- Carries two 24 kg drives and two 1.7 kg breakers in a switchboard, and earths them. It is equipped on a bench, hoisted, and brought in from behind.
- Datum: x from the column's left edge, y back from the door faces, z from the base's top.
- Its front meets a shelf and a stop at y 330. They have screw holes at x 90 and 510, z 1,014 and 2,025.
- A runner, top at z 58, x 60 to 540, bears it; screw holes at x 90 and 510, y 358.
- Room: x 0.8 to 599.2, below z 2,053. Cores and air pass on both sides.
- Drive holes: x 330 and 530; z 215, 785, 1,215 and 1,785.
- Breaker holes: x 125, z 715 and x 205, z 649; again 1,000 higher.
- 40 a year.

Weight shapes this plate. The devices come to 2 × (24 + 1.7) = 51 kg. The plate has 1.23 m² of sheet and adds 1.23 × 1.9 × 7.85 = 18 kg. About 70 kg is too much to hold up while screws are driven, so the plate is set down on the runner and slid in. Two 25 mm holes near the top take a sling.

It ends 6 mm below the deck, to slide in freely. The runner sets its height, so the holes toward shelf and stop are upright slots, 5.5 × 12 mm. They give a 4.8 mm screw 3.6 mm each way.

The plate is 520 mm wide, which leaves lanes of 39 mm at both sides. Flanges 40 mm deep on all four edges stiffen it.

It is laser-cut and folded from 1.9 mm galvanised steel. The zinc is left bare, so the devices earth through their seats. Pilot holes of 3.8 mm take tapping screws from the front.

The part in FreeCAD (millimetres):

```python
"""Large drive plate. y = 0 is its front, 330 behind the door faces; x and z are the brief's."""

import math
import FreeCAD as App
import Part
from FreeCAD import Vector

SHEET = 1.9  # carcass, doors, covers, mounting plates, and the partitions that carry terminals
LONG_RADIUS = 3.2  # inside the long bends of carcass, plates and rear covers; all others have one thickness
CORNER_GAP = 0.2  # between the flanges of a pan; the weld that closes it is not drawn
DOORS_HIGH = 2000
WIDTH = 600
WIDE_FACE = 55  # from the doors' top to the deck's upper face
PLATE_FLANGE, PLATE_SIDE, PLATE_FOOT = 40, 40, 58
PLATE_SCREW_X, PLATE_SCREW_Y, PLATE_SCREW_Z = 90, 28, 14
SLING_HOLE, SLING_Z = 25, 1960
HEADROOM = 6
PLATE_STOP_SCREW = 30
PILOT, SCREW_HOLE, SCREW_SLOT = 3.8, 5.5, 12  # for tapping screws 4.8; the slot leaves 3.6 each way
SMALL_MCCB = (90, 140)
DECK_Z = DOORS_HIGH + WIDE_FACE
DOOR_HIGH = 1000
LEVELS = (0, DOOR_HIGH)
GEAR = [("Large drive", 430, 500), ("Small breaker", 165, DOOR_HIGH - 318)]
FIXINGS = {  # screw holes about a device's middle
    # an outgoing breaker lies with its line end toward the busbars
    "Small breaker": [(way * (SMALL_MCCB[1] / 2 - 30), -way * (SMALL_MCCB[0] / 2 - 12)) for way in (-1, 1)],
    "Large drive": [(x, z) for x in (-100, 100) for z in (-285, 285)],
}
PLATE_SCREW_XS = (PLATE_SCREW_X, WIDTH - PLATE_SCREW_X)
# Into the shelf, and into the stop of the plate that stands on the runner
PLATE_SCREWS = [(x, z) for z in (LEVELS[1] + PLATE_SCREW_Z, DECK_Z - PLATE_STOP_SCREW) for x in PLATE_SCREW_XS]


def hole(diameter, x, z):
    return Part.makeCylinder(diameter / 2, SHEET, Vector(x, 0, z), Vector(0, 1, 0))


def slot(wide, long, x, z):
    """Upright, through the sheet on y = 0."""
    r, h = wide / 2, (long - wide) / 2
    edges = [
        Part.LineSegment(Vector(x + r, 0, z - h), Vector(x + r, 0, z + h)),
        Part.Arc(Vector(x + r, 0, z + h), Vector(x, 0, z + h + r), Vector(x - r, 0, z + h)),
        Part.LineSegment(Vector(x - r, 0, z + h), Vector(x - r, 0, z - h)),
        Part.Arc(Vector(x - r, 0, z - h), Vector(x, 0, z - h - r), Vector(x + r, 0, z - h)),
    ]
    return Part.Face(Part.Wire([e.toShape() for e in edges])).extrude(Vector(0, SHEET, 0))


def folded(corner, across, wide, deep, radius):
    """Section of a sheet with two flanges folded back, from its outer corner."""
    def at(u, y):
        return corner + across * u + Vector(0, y, 0)

    bend = radius + SHEET
    left, right = bend, wide - bend
    outer, inner = bend * math.sqrt(0.5), radius * math.sqrt(0.5)
    edges = [
        Part.LineSegment(at(0, deep), at(0, bend)),
        Part.Arc(at(0, bend), at(left - outer, bend - outer), at(left, 0)),
        Part.LineSegment(at(left, 0), at(right, 0)),
        Part.Arc(at(right, 0), at(right + outer, bend - outer), at(wide, bend)),
        Part.LineSegment(at(wide, bend), at(wide, deep)),
        Part.LineSegment(at(wide, deep), at(wide - SHEET, deep)),
        Part.LineSegment(at(wide - SHEET, deep), at(wide - SHEET, bend)),
        Part.Arc(at(wide - SHEET, bend), at(right + inner, bend - inner), at(right, SHEET)),
        Part.LineSegment(at(right, SHEET), at(left, SHEET)),
        Part.Arc(at(left, SHEET), at(left - inner, bend - inner), at(SHEET, bend)),
        Part.LineSegment(at(SHEET, bend), at(SHEET, deep)),
        Part.LineSegment(at(SHEET, deep), at(0, deep)),
    ]
    return Part.Face(Part.Wire([e.toShape() for e in edges]))


def pan(x0, x1, z0, z1, deep, radius):
    """A sheet on y = 0 with four flanges folded back."""
    bend, end = radius + SHEET, SHEET + CORNER_GAP
    wide, high = x1 - x0, z1 - z0
    upright = folded(Vector(x0, 0, z0 + bend), Vector(1, 0, 0), wide, deep, radius).extrude(Vector(0, 0, high - 2 * bend))
    level = folded(Vector(x0 + bend, 0, z0), Vector(0, 0, 1), high, deep, radius).extrude(Vector(wide - 2 * bend, 0, 0))
    # the flanges close up at the corners
    flanges = [Part.makeBox(SHEET, deep - bend, high - 2 * end, Vector(x, bend, z0 + end)) for x in (x0, x1 - SHEET)]
    flanges += [Part.makeBox(wide - 2 * end, deep - bend, SHEET, Vector(x0 + end, bend, z)) for z in (z0, z1 - SHEET)]
    return upright.multiFuse([level] + flanges).removeSplitter()


top = DECK_Z - SHEET - HEADROOM
part = pan(PLATE_SIDE, WIDTH - PLATE_SIDE, PLATE_FOOT, top, PLATE_FLANGE, LONG_RADIUS)

holes = [hole(PILOT, x + u, foot + z + v) for foot in LEVELS for piece, x, z in GEAR for u, v in FIXINGS[piece]]
holes += [slot(SCREW_HOLE, SCREW_SLOT, x, z) for x, z in PLATE_SCREWS]
holes += [hole(SLING_HOLE, x, SLING_Z) for x in PLATE_SCREW_XS]
holes += [Part.makeCylinder(SCREW_HOLE / 2, SHEET, Vector(x, PLATE_SCREW_Y, PLATE_FOOT)) for x in PLATE_SCREW_XS]

result = part.cut(holes)
Part.show(result)
```
